- Steadies a thin drive rod inside a tube, so that it doesn't whirl.
- The rod is hardened steel, Ø8, and free over 815 mm between its end bearings. The tube round it has a honed bore of Ø11.
- Rod and tube each turn at up to 4,500 rpm, sometimes in opposite senses.
- One bush sits at each third of the span. It goes in with the rod, from the tube's end, and can't be reached later.
- Greased once at assembly. The only steady load is the rod's own weight.
- 240 a year.

Left free, the rod would whirl near 1,450 rpm. Held at its thirds, each span of about 270 mm is good for over 12,000 rpm.

The gap between rod and tube is only 1.5 mm, too little for a ball bearing, so this is a plain ring of phosphor bronze. It runs against the tube: Ø10.9 in Ø11, or 0.05 mm a side for grease. With both shafts turning opposite ways the rubbing speed reaches about 5 m/s, but each bush carries only about 1 N.

The bore is Ø8.03, so the bush slides along the hardened rod and is bonded in place; a press fit would scrape all the way there. It is 12 mm long, slightly more than its diameter, so it doesn't tip. Both outer edges have 0.5 mm chamfers to lead it into the tube. Bore and outside are turned in one chucking and run true.

The part in FreeCAD (millimetres):

```python
"""Rod bush."""

import FreeCAD as App
import Part
from FreeCAD import Vector

BOND = 0.03

ROD_D = 8
TUBE_BORE = 11
ROD_BUSH_L = 12
ROD_SEAT_R, ROD_BUSH_R = (ROD_D + BOND) / 2, TUBE_BORE / 2 - 0.05

piece = Part.makeCylinder(ROD_BUSH_R, ROD_BUSH_L)
rims = [e for e in piece.Edges if isinstance(e.Curve, Part.Circle)]
piece = piece.makeChamfer(0.5, rims)
piece = piece.cut(Part.makeCylinder(ROD_SEAT_R, ROD_BUSH_L + 2, Vector(0, 0, -1)))

result = piece
Part.show(result)
```
